In a robot's knee linkage, two parallel crank webs must turn as one, with a push rod running between them. Two of these posts, beside the crank's pin, tie the webs together. Heights are from the inner web's drive face.
- Inner web: steel, 6.3 mm thick, with a reamed 7 mm hole right through.
- Outer web: aluminium, with a flat-bottomed seat of 10 mm, 1 mm deep, whose floor lies at 15.7 mm. An M4 x 12 countersunk screw comes through it, with 2.8 mm of web under its outer face.
- The post sets the distance between the webs and locates the outer one.
- Load: up to 480 N sideways at the outer web, reversing with each step.
- Nothing may stand out of the inner web's drive face, which lies on a gear output.
- The outer web must come off for service.
- 6,000 a year.

The post is a short cantilever. From the inner web's face to the seat floor is 9.4 mm, so 480 N makes 4.5 N m. At the 7 mm shank, less the 4 mm thread, that is about 150 MPa. I choose 42CrMo4, turned from bar and blackened.

The shank is 7.03 mm for a press fit in the reamed hole. A shoulder stops it on the web and so sets the spacing without shims. The shank ends 0.3 mm short of the drive face, and its end is chamfered to start the press.

Above the shoulder the body is 9.96 mm. It slips into the 10 mm seat and centres the outer web before the screw is tightened. The M4 thread is 10.5 mm deep; the screw uses 9.2 mm of it. Only this end comes apart, so the outer web can be removed while the post stays pressed in.

CAD program (build123d, mm):

```python
"""Crank post."""

import math
from collections import namedtuple
from functools import cache
from build123d import *

PITCH = {2: 0.4, 2.5: 0.45, 3: 0.5, 4: 0.7, 6.35: 1.27}
CLEAR = {2: 2.4, 2.5: 2.9, 3: 3.4, 4: 4.5}
SUNK_HEAD = 2.24  # ISO 10642, in diameters
LEAD_IN = 0.4
PLAY = 0.04
PIN_PRESS = 0.03
CRANK_T = 6.3
CRANK_PIN_D = 7
CHEEK_X = (100.7, 104.5)
CRANK_POST_D = 10
CRANK_POST_SUNK = 1
KNEE_GAP = (86, 102)


def polygon(*points):
    return Face(Wire.make_polygon(points))


def chamfered(points):
    """A lathe profile of (r, z); a third number chamfers that corner."""
    out = []
    for before, (r, z, *c), after in zip(points[-1:] + points, points, points[1:] + points[:1]):
        toward = lambda p: tuple(u + (v - u) * c[0] / math.dist((r, z), p[:2]) for u, v in zip((r, z), p))
        out += [toward(before), toward(after)] if c else [(r, z)]
    return out


def section(points):
    return Plane.XZ * polygon(*chamfered(points))


Bore = namedtuple("Bore", "kind d at along depth")


def bores(kind, d, spots, z0, z1):
    """Holes along Z from z0 to z1. tap: blind thread; thread: tapped through; clear, sunk: for a screw of d; drill, ream; spot: flat-bottomed; seat: bored, with a lead-in."""
    return [Bore(kind, d, (*spot, z0), (0, 0, math.copysign(1, z1 - z0)), abs(z1 - z0)) for spot in spots]


def tap_drill_depth(hole):
    return hole.depth + 2 * PITCH[hole.d]


def drill(holes):
    def tool(hole):
        r, depth = (CLEAR[hole.d] if hole.kind in ("clear", "sunk") else hole.d) / 2, hole.depth
        mouth = {"sunk": SUNK_HEAD * hole.d / 2, "seat": r + LEAD_IN}.get(hole.kind)
        wall = [(mouth, 0), (r, mouth - r), (r, depth)] if mouth else [(r, 0), (r, depth)]
        if hole.kind == "tap":
            core, depth = r - PITCH[hole.d] / 2, tap_drill_depth(hole)
            wall += [(core, hole.depth), (core, depth)]
        return Plane(hole.at, z_dir=hole.along) * Solid.revolve(section([(0, 0), *wall, (0, depth)]), 360, Axis.Z)

    add([tool(hole) for hole in holes], mode=Mode.SUBTRACT)


CRANK_POST_H = CHEEK_X[0] + CRANK_POST_SUNK - KNEE_GAP[0]


def crank_post_profile():
    """Pressed into the inner web up to its shoulder; its other end centres the outer web."""
    r, shank = (CRANK_POST_D - PLAY) / 2, (CRANK_PIN_D + PIN_PRESS) / 2
    return [(0, CRANK_POST_H), (r, CRANK_POST_H, 0.3), (r, CRANK_T), (shank, CRANK_T), (shank, 0.3, LEAD_IN), (0, 0.3)]


def crank_post_holes():
    return bores("tap", 4, [(0, 0)], CRANK_POST_H, CRANK_POST_H - 10.5)


@cache
def make_crank_post():
    with BuildPart() as post:
        revolve(section(crank_post_profile()), Axis.Z)
        drill(crank_post_holes())
    return post.part


result = make_crank_post()
```
